- This is the rear half of a split gear wheel that turns a robot's wrist about its forearm. Turned slightly against the front half and locked there, it removes the backlash.
- Datum: the joint face with the front half; sizes run rearward from it.
- Front half: 132 teeth, module 1.25, profile shift -0.4, a steel disc 14 thick that may be drilled or tapped to suit. Its spigot is 63.98 across and 8 long. Eight screw heads on a 50 circle stand behind the spigot, up to 14.
- Mating pinion: 12 teeth, shift +0.4, centre distance 90. Its teeth reach 15 rearward.
- Other gears turn from 18 rearward. Those that stay in during setting are 76.3 across on the wheel's axis and 101.3 across on the pinion's, at (54, 72).
- Setting is done in place, through three 50 mm holes in the wall behind, centred at (-47.5, 0), (47.5, 0) and (-6, 72) from the wheel's axis.
- Peak torque 200 Nm; oil bath; 1,500 a year.

Both halves must mesh with one pinion, so the teeth repeat the front half's: 132, module 1.25, shift -0.4. The face is 14 wide, inside the pinion's 15. A plain 64 bore turns on the spigot and clears the screw heads.

Four M8 screws at (±58, ±9) lock the halves. All four can be reached through the two side holes. At 20 kN each and a friction of 0.12 they hold 4 × 20 × 0.12 × 58.7 = 563 Nm, against 200.

Their heads are 8 high and the next gears only 4 behind, so they sit in counterbores 8 deep, with 6 of metal beneath. The 9 mm clearance holes leave room for the small setting turn.

Two 8 mm holes, at (-8, 64) and opposite, take an eccentric key through the third opening.

The blank is turned from hollow bar, drilled, hobbed, case-hardened and ground in the bore. 16MnCr5 gives hard flanks on a tough core.

CAD program (FreeCAD, mm):

```python
"""Take-up wheel. z = 0 is its rear face, with the counterbores; z runs forward to the joint face at 14."""

import math

import FreeCAD as App
import Part
from FreeCAD import Vector

CLEAR = {3: 3.4, 4: 4.5, 5: 5.5, 6: 6.6, 8: 9, 10: 11, 12: 13.5, 16: 18.5}


def polar(r, angle):
    return Vector(r * math.cos(math.radians(angle)), r * math.sin(math.radians(angle)), 0)


def square(u, v):
    return [(-u, -v), (-u, v), (u, -v), (u, v)]


MODULE, TEETH, SHIFT = 1.25, 132, -0.4
BACKLASH = 0.08
WHEEL_4_FACE = 14
EDGE = 0.4
TIP_D = MODULE * (TEETH + 2 + 2 * SHIFT)


def flank():
    """(radius, half angle in degrees) from root to tip of an involute tooth."""
    a = math.radians(20)
    base, root, tip = MODULE * TEETH / 2 * math.cos(a), MODULE * (TEETH / 2 - 1.25 + SHIFT), TIP_D / 2
    half = (math.pi / 2 + 2 * SHIFT * math.tan(a) - BACKLASH / MODULE) / TEETH + math.tan(a) - a
    radii = [root + (tip - root) * f for f in (0, 0.45, 1)]
    rolls = [math.acos(base / r) for r in radii]
    return [(r, math.degrees(half - math.tan(t) + t)) for r, t in zip(radii, rolls)]


def gear_face():
    edges, step, side = [], 360 / TEETH, flank()
    for k in range(TEETH):
        rise = [polar(r, k * step - half) for r, half in side]
        fall = [polar(r, k * step + half) for r, half in reversed(side)]
        after = polar(side[0][0], (k + 1) * step - side[0][1])
        edges += [
            Part.Arc(*rise).toShape(),
            Part.LineSegment(rise[-1], fall[0]).toShape(),
            Part.Arc(*fall).toShape(),
            Part.LineSegment(fall[-1], after).toShape(),
        ]
    return Part.Face(Part.Wire(edges))


def drilled(d, start, end, spots):
    return [Part.makeCylinder(d / 2, end - start, Vector(x, y, start)) for x, y in spots]


TAKE_UP_BORE = 64
TAKE_UP_SCREWS, SETTING_HOLES = square(58, 9), [(-8, 64), (8, -64)]
TAKE_UP_SUNK = 8

# Turned blank: the outer chamfers run on 1 mm past the tooth tips
bore, tip, past = TAKE_UP_BORE / 2, TIP_D / 2, 1
corners = [
    (bore + EDGE, 0),
    (tip - EDGE, 0),
    (tip + past, EDGE + past),
    (tip + past, WHEEL_4_FACE - EDGE - past),
    (tip - EDGE, WHEEL_4_FACE),
    (bore + EDGE, WHEEL_4_FACE),
    (bore, WHEEL_4_FACE - EDGE),
    (bore, EDGE),
]
profile = Part.Face(Part.makePolygon([Vector(r, 0, z) for r, z in corners + corners[:1]]))
# The seam of the revolve lies in a tooth gap
profile.rotate(Vector(0, 0, 0), Vector(0, 0, 1), 180 / TEETH)
blank = profile.revolve(Vector(0, 0, 0), Vector(0, 0, 1), 360)

# Teeth
teeth = gear_face().translated(Vector(0, 0, -1)).extrude(Vector(0, 0, WHEEL_4_FACE + 2))
gear = blank.common(teeth)

# Counterbores
for hole in drilled(15, 0, TAKE_UP_SUNK, TAKE_UP_SCREWS):
    gear = gear.cut(hole)

# Screws
for hole in drilled(CLEAR[8], -1, WHEEL_4_FACE + 1, TAKE_UP_SCREWS):
    gear = gear.cut(hole)

# Setting holes
for hole in drilled(8, -1, WHEEL_4_FACE + 1, SETTING_HOLES):
    gear = gear.cut(hole)

result = gear
Part.show(result)
```
